Design the roof of a small toy quadcopter. It covers the electronics and takes a plug-on sensor head. Datum: thrust centre on the floor, x forward, z up, in mm.

- Rim on the frame at z 43, sides y ±21.5 at the rear and ±26.5 at the front; tail x −58.6, nose x 71.5.
- Clamped from below by 1.7 mm tapping screws: at (±33, ±17.2) on faces at z 43, and at (53, ±21.6) on z 38.95.
- Leads inside reach z 53.6.
- Head: spigot 13 across at x 6, z 58.9 to 61.8, pulled off by hand. Its socket, 3.2 × 8.4 × 4.3 high, sits at x 4.5, top z 58.8, and is pushed down by the plug.
- Button: x −14.5 to −4.5, y ±8.5, moving 0.2; its flange tops out at z 56.0.
- A separate trim fills the nose from z 45 to 52.5 and needs backing. Below it the frame's chin fills the nose, up to z 45 at the sides and 49 in the middle.
- Blades pass over the nose corners from z 66.
- The electronics need cooling air. Falls of 1 m.
- 100,000 a year.

A roof this large sets much of the body's mass, so it is a 0.9 mm skin in PP, which also takes falls well. It is injection moulded.

Six bosses hang from the skin, cored for 1.7 mm tapping screws. The front two reach below the rim to the chin at z 38.95, so the nose is tied down as well as the sides. Left fully round, their feet would run 0.2 mm into the chin's side walls, whose inside stands at y ±23.16 there. So each foot has a flat at y ±22.85 over its lowest 1 mm, which clears the wall by 0.3 mm, and by 0.15 mm where the wall rounds toward the nose.

The head sits in a round well. Four crush ribs, 0.05 mm inside the spigot's radius, are meant to grip it across the moulding tolerance, yet let a hand pull it off. A single one at the front would leave the spigot 0.15 mm of slack between it and the far wall, and the well wouldn't hold the head. So the four stand at 45° to the axes, each 1 mm wide and 6.45 mm from the well's centre, which leaves 12.9 mm between opposite ribs for the 13 mm spigot. The socket's pocket has a 1 mm ledge at each end, which takes the push of the plug while the lead passes between them.

The button's opening has at least 0.2 mm of play all round, and the seat under it lies 0.4 mm above the flange, so the roof can't hold the switch down.

Air enters by a 31 mm arch on each side and leaves by four slots in the hood. Four ribs back the nose trim.

The part in CadQuery (millimetres):

```python
"""Upper shell."""

import math
import cadquery as cq

WALL, FRAME_WALL = 0.9, 0.95  # PP copolymer: the body, which must be light and survive falls
RIB = 1.1
DRAFT = 1.0
FINE_DRAFT = 0.6  # ribs and long bores
SHUT_OFF = 3.5  # lean of the edges along which cavity and core shut on each other
PLAY = 0.15
PRESS = 0.08
SIDES = (1, -1)
PILOT_D = 1.3
BOSS_D = 3.5
DECK_Z = 31.7
SEAM_Z = 43
CHIN_Z = 38
HALF = 21.5
NOSE_HALF = 26.5
TAIL = [(-60.5, 0, 60), (-55, HALF, 3)]
FLARE = [(6, HALF), (10.5, NOSE_HALF)]
NOSE = [(60.8, NOSE_HALF, 4), (81.5, 0, 37)]
ROOF_ROWS = [(-62, 57.6), (14, 59.6)]  # x, height of the crown
ROOF_EDGE, ROOF_CROWN, ROOF_SLOPE = 14.3, 0.8, 25
TAIL_BEVEL_Z, TAIL_BEVEL = 52, 32
ROOF_PANEL, PANEL_DEPTH = [(-54.3, 0, 30), (-51.5, 12.8, 1), (4, 12.8)], 0.6
HOOD_REAR = (-3.5, 8, 1.5)
HOOD_ROWS = [  # x, crown z, valley y and z, ridge y and z, y of the flank at the seam
    (-5, 60.6, 9.5, 60.0, 14, 61.8, 27.5), (16, 61.4, 14.5, 60.1, 21, 62.8, 28.3), (36, 61.3, 15, 60.0, 21.5, 61.8, 28.3),
    (52, 59.7, 15, 58.2, 21.7, 58.9, 28.2), (64, 57.6, 15, 56.0, 22, 55.8, 28), (74, 54.4, 15, 53.2, 22, 52.4, 27.8)]
KITE_AT, KITE_NORMAL = (17.4, 21.3, 63), (-0.29, 0.71, 0.64)
HOOD_VENTS = [(38.5, 14.3), (65, 13)]
ARCH, ARCH_Z = (18.6, 49.6), 46.3
SEAT_Z, SEAT_PLAN = 61.8, [(-3.3, 7.6, 2), (1, 11, 2), (28, 11, 3)]
POST_X = 33
POST_Y = 17.2
BODY_POSTS = [(sx * POST_X, sy * POST_Y) for sx in SIDES for sy in SIDES]
NOSE_SCREWS = [(53, 21.6 * s) for s in SIDES]  # they tie the chin to the roof
FOOT_Y, FOOT_H = 22.85, 1  # the flat on each nose boss's foot, and its height
TRIM_TOP = [(0, 52.5), (14, 52.5), (23.6, 51.3)]  # y, z
TRIM_FOOT = [(24, 45), (19, 45.4), (12, 47.8), (0, 49)]
TRIM_WALL = 1.2
TRIM_RIBS = (6.6, 10.6)
NECK_X, NECK_D, RING_D, SPIGOT_D, SPIGOT_Z = 6, 16, 18.4, 13, 58.9
PLUG_X, SPIGOT_RIBS = NECK_X - 1.5, (45, 135, 225, 315)  # off centre, so that the head plugs on one way only
PLUG_SIZE = (8.4, 3.2, 4.3)
BUTTON_PLAN, BUTTON_Z, BUTTON_SEAT_Z = [(-14.5, 8.5, 6), (-4.5, 8.5, 1.5)], 60, 56.4


def slope(angle):
    return math.tan(math.radians(angle))


def outline(corners):
    """A sketch through corners (x, y, radius), anticlockwise, to be drawn at any inset and height."""
    def wire(inset=0.0, z=0.0):
        points, runs = [cq.Vector(c[0], c[1], z) for c in corners], []
        for k, point in enumerate(points):
            a, b = (point - points[k - 1]).normalized(), (points[(k + 1) % len(points)] - point).normalized()
            turn = math.atan2(a.cross(b).z, a.dot(b))
            inward = cq.Vector(-a.y - b.y, a.x + b.x, 0).normalized()
            point = point + inward * (inset / math.cos(turn / 2))
            if len(corners[k]) < 3:
                runs.append([point])
                continue
            radius = max(corners[k][2] - inset * math.copysign(1, turn), 0.2)
            reach = radius * math.tan(abs(turn) / 2)
            runs.append([point - a * reach, point + inward * math.copysign(radius / math.cos(turn / 2) - radius, turn), point + b * reach])
        edges = []
        for run, following in zip(runs, runs[1:] + runs[:1]):
            edges += [cq.Edge.makeThreePointArc(*run)] if len(run) > 1 else []
            edges.append(cq.Edge.makeLine(run[-1], following[0]))
        return cq.Wire.assembleEdges(edges)
    return wire


def plan(half):
    """The same, mirrored about the x axis."""
    return outline([(x, -y, *r) for x, y, *r in half] + [c for c in half[::-1] if c[1]])


def oblong(x0, x1, y0, y1):
    (x0, x1), (y0, y1) = sorted((x0, x1)), sorted((y0, y1))
    return outline([(x0, y0), (x1, y0), (x1, y1), (x0, y1)])


def tiers(*wires):
    """A straight-sided loft through outlines."""
    return cq.Workplane(obj=cq.Solid.makeLoft(list(wires), True))


def pad(sketch, z0, z1, inset=0.0, draft=DRAFT):
    """A drafted extrusion that is widest at z0."""
    return tiers(sketch(inset, z0), sketch(inset + abs(z1 - z0) * slope(draft), z1))


def block(x0, x1, y0, y1, z0, z1, draft=0.0):
    return pad(oblong(x0, x1, y0, y1), z0, z1, draft=draft)


def turned(profile, arc=360, start=0):
    """A profile (radius, z) revolved about z."""
    body = cq.Workplane("XZ").polyline(profile).close().revolve(arc, (0, 0, 0), (0, 1, 0))
    return body.rotate((0, 0, 0), (0, 0, 1), start) if start else body


def boss(d, z0, z1, draft=DRAFT):
    """A round boss that is d across at z0 and narrows toward z1."""
    return turned([(0, z0), (d / 2, z0), (d / 2 - abs(z1 - z0) * slope(draft), z1), (0, z1)])


def bore(d, z0, z1, draft, lead):
    """A hole from its mouth at z0, with a lead-in."""
    mouth = [(d / 2 + lead, z0), (d / 2, z0 + math.copysign(lead, z1 - z0))]
    return turned([(0, z0), *mouth, (d / 2 - abs(z1 - z0) * slope(draft), z1), (0, z1)])


def screw_boss(face, root, depth, draft=DRAFT):
    """A boss from the wall at root to its face, cored for a tapping screw."""
    post = boss(BOSS_D + 2 * abs(face - root) * slope(draft), root, face, draft)
    return post.cut(bore(PILOT_D + 0.05, face, face + math.copysign(depth, root - face), FINE_DRAFT + 0.1, 0.25))


def across(side_view, y0, y1):
    """A side view (x, z) extruded across y."""
    return cq.Workplane("XZ", origin=(0, y0, 0)).polyline(side_view).close().extrude(y0 - y1)


def along(half_front_view, x0, x1):
    """Half a front view (y, z), mirrored and extruded along x."""
    points = half_front_view + [(-y, z) for y, z in half_front_view[::-1] if y]
    return cq.Workplane("YZ", origin=(x0, 0, 0)).polyline(points).close().extrude(x1 - x0)


def section(x, half, crown):
    """Half a flank (y, z) at x, mirrored and closed by an arc over the crown."""
    flank = [cq.Vector(x, y, z) for y, z in half] + [cq.Vector(x, -y, z) for y, z in half[::-1]]
    lines = [cq.Edge.makeLine(a, b) for a, b in zip(flank, flank[1:])]
    return cq.Wire.assembleEdges([*lines, cq.Edge.makeThreePointArc(flank[-1], cq.Vector(x, 0, crown), flank[0])])


def roof(inset):
    """All that lies under the crowned rear roof and its two sloping facets."""
    sections = []
    for x, crown in ROOF_ROWS:
        top, edge, wide = crown - inset, ROOF_EDGE - inset * slope(ROOF_SLOPE / 2), HALF + 5
        eave = top - ROOF_CROWN - (wide - edge) * slope(ROOF_SLOPE)
        sections.append(section(x, [(edge, top - ROOF_CROWN), (wide, eave), (wide, DECK_Z)], top))
    return tiers(*sections)


def hood(inset):
    """The front hood: a crowned middle between two ridges, and a long facet down each side."""
    sections = []
    for x, crown, valley_y, valley_z, ridge_y, ridge_z, flank_y in HOOD_ROWS:
        drop = inset * 1.05
        foot = (flank_y - drop + 5 * (flank_y - ridge_y) / (ridge_z - SEAM_Z), SEAM_Z - 5)
        half = [(valley_y + 0.1 * inset, valley_z - drop), (ridge_y - 0.7 * inset, ridge_z - 1.3 * inset), foot]
        sections.append(section(x, half, crown - drop))
    return cq.Workplane(obj=cq.Solid.makeLoft(sections))


def upper_skin(inset):
    foot, top = SEAM_Z - inset, SEAT_Z + 5
    wide_tail = [TAIL[0], (2 * TAIL[1][0] - TAIL[0][0], 2 * HALF), (60, 2 * HALF)]
    rear = (
        pad(plan([*TAIL, (FLARE[1][0] + 3, HALF)]), foot, top, inset)
        .intersect(pad(plan(wide_tail), SEAM_Z - 2, top, inset * 1.2 - (TAIL_BEVEL_Z - SEAM_Z + 2) * slope(TAIL_BEVEL), TAIL_BEVEL))
        .intersect(roof(inset))
    )
    panel = pad(plan(ROOF_PANEL), top, TAIL_BEVEL_Z, -inset - 1.5, 10).cut(roof(inset + PANEL_DEPTH))
    front = (
        pad(plan([HOOD_REAR, (FLARE[0][0] - 0.3, HALF - 0.4), FLARE[1], *NOSE]), foot, top, inset * 1.03)
        .intersect(hood(inset))
    )
    for s in SIDES:
        normal = cq.Vector(KITE_NORMAL[0], s * KITE_NORMAL[1], KITE_NORMAL[2]).normalized()
        origin = cq.Vector(KITE_AT[0], s * KITE_AT[1], KITE_AT[2]) - normal * inset
        front = front.cut(cq.Workplane(cq.Plane(origin, None, normal)).rect(80, 80).extrude(15))
    return rear.cut(panel).union(front).union(pad(plan(SEAT_PLAN), SEAT_Z - 3, SEAT_Z - 1.15 * inset, inset))


def nose_opening(grow):
    """The notch in the upper shell that the trim and the chin fill."""
    top = [(y + grow * (y > 20), z + grow) for y, z in TRIM_TOP]
    return top + [(TRIM_FOOT[0][0] + grow + (TRIM_FOOT[0][1] - SEAM_Z + 2) * slope(SHUT_OFF), SEAM_Z - 2), (0, SEAM_Z - 2)]


def arch():
    """The air inlet in each side, open to the rim."""
    x0, x1, top = *ARCH, ARCH_Z
    return [(x0 - 0.2, SEAM_Z - 2), (x1 + 0.2, SEAM_Z - 2), (x1, top - 2), (x1 - 2, top), (x0 + 2, top), (x0, top - 2)]


SOCKET_POCKET, SOCKET_Z = oblong(-PLUG_SIZE[1] / 2, PLUG_SIZE[1] / 2, -PLUG_SIZE[0] / 2, PLUG_SIZE[0] / 2), SPIGOT_Z - 0.1 - PLUG_SIZE[2]

mid_skin = upper_skin(WALL / 2)

ribs = cq.Workplane()  # they back the trim
for y in TRIM_RIBS:
    for s in SIDES:
        ribs = ribs.union(block(NOSE[0][0], 80, s * y, s * (y + RIB + 0.3), SEAT_Z, TRIM_FOOT[2][1] - 0.5, FINE_DRAFT))
ribs = (
    ribs.intersect(pad(plan([(40, NOSE_HALF), *NOSE]), SEAT_Z, SEAM_Z, TRIM_WALL + 0.1, FINE_DRAFT))
    .cut(pad(plan([(30, NOSE_HALF), *NOSE]), SEAM_Z, SEAT_Z, TRIM_WALL + 2, FINE_DRAFT))
    .intersect(mid_skin)
)

inside = pad(plan(BUTTON_PLAN), BUTTON_Z, BUTTON_SEAT_Z, -WALL - 0.3)
for x, y in BODY_POSTS:
    inside = inside.union(screw_boss(SEAM_Z, SEAT_Z + 2, 12, FINE_DRAFT).translate((x, y, 0)))
inside = inside.intersect(mid_skin)

nose_posts = cq.Workplane()
for x, y in NOSE_SCREWS:
    nose_posts = nose_posts.union(screw_boss(CHIN_Z + FRAME_WALL, SEAT_Z, 12, FINE_DRAFT).translate((x, y, 0)))
for s in SIDES:  # flats keep the feet off the chin's side walls
    nose_posts = nose_posts.cut(block(50, 56, s * FOOT_Y, s * 25, CHIN_Z, CHIN_Z + FRAME_WALL + FOOT_H))
nose_posts = nose_posts.intersect(mid_skin.union(block(0, 80, -30, 30, CHIN_Z, SEAM_Z)))

crush_rib = across([((SPIGOT_D - 0.1) / 2, SPIGOT_Z - 1), (8, SPIGOT_Z - 1), (8, SEAT_Z), (SPIGOT_D / 2 + 0.25, SEAT_Z), ((SPIGOT_D - 0.1) / 2, SEAT_Z - 0.6)], -0.5, 0.5)
well = boss(SPIGOT_D + 0.5, SEAT_Z + 0.1, SPIGOT_Z - 0.1)  # four crush ribs grip the head's spigot
for angle in SPIGOT_RIBS:
    well = well.cut(crush_rib.rotate((0, 0, 0), (0, 0, 1), angle))

shell = (
    upper_skin(0)
    .cut(upper_skin(WALL))
    .union(inside)
    .union(nose_posts)
    .cut(along(nose_opening(0.05), NOSE[0][0], 80))
    .union(ribs)
    .cut(across(arch(), HALF, 30))
    .cut(across(arch(), -30, -HALF))
    .cut(pad(plan(BUTTON_PLAN), SEAT_Z - 0.5, BUTTON_SEAT_Z - 1, -PLAY - 0.1, FINE_DRAFT))
)

# the head's seat: a ring, a well for the spigot, and a pocket whose two ledges back the socket and pass the plug on its lead
ring = turned([(NECK_D / 2 + PLAY, SEAT_Z - 0.3), (RING_D / 2, SEAT_Z - 0.3), (RING_D / 2, SEAT_Z + 0.9), (RING_D / 2 - 0.4, SEAT_Z + 1.3), (NECK_D / 2 + PLAY, SEAT_Z + 1.3)], arc=260, start=50)
well_wall = boss(SPIGOT_D + 2 * WALL + 0.5, SEAT_Z - 0.3, SPIGOT_Z - 0.1 - WALL)
socket_wall = pad(SOCKET_POCKET, SPIGOT_Z - 0.5, SOCKET_Z - WALL, -WALL - 0.05)
socket = tiers(SOCKET_POCKET(PRESS / 2 + 0.005, SOCKET_Z), SOCKET_POCKET(-0.005, SPIGOT_Z))
lead_hole = block(0.05 - PLUG_SIZE[1] / 2, PLUG_SIZE[1] / 2 - 0.05, 1 - PLUG_SIZE[0] / 2, PLUG_SIZE[0] / 2 - 1, SOCKET_Z - 2, SOCKET_Z + 0.1)
shell = (
    shell.union(ring.translate((NECK_X, 0, 0)))
    .union(well_wall.translate((NECK_X, 0, 0)))
    .cut(well.translate((NECK_X, 0, 0)))
    .union(socket_wall.translate((PLUG_X, 0, 0)))
    .cut(socket.translate((PLUG_X, 0, 0)))
    .cut(lead_hole.translate((PLUG_X, 0, 0)))
)

vents = (
    cq.Workplane("XY", origin=(0, 0, TRIM_TOP[0][1] + 0.5))
    .pushPoints([(x, s * y) for x, y in HOOD_VENTS for s in SIDES])
    .slot2D(3.2, 1.2)
    .extrude(SEAT_Z + 1 - TRIM_TOP[0][1] - 0.5)
)

result = shell.cut(vents)
```
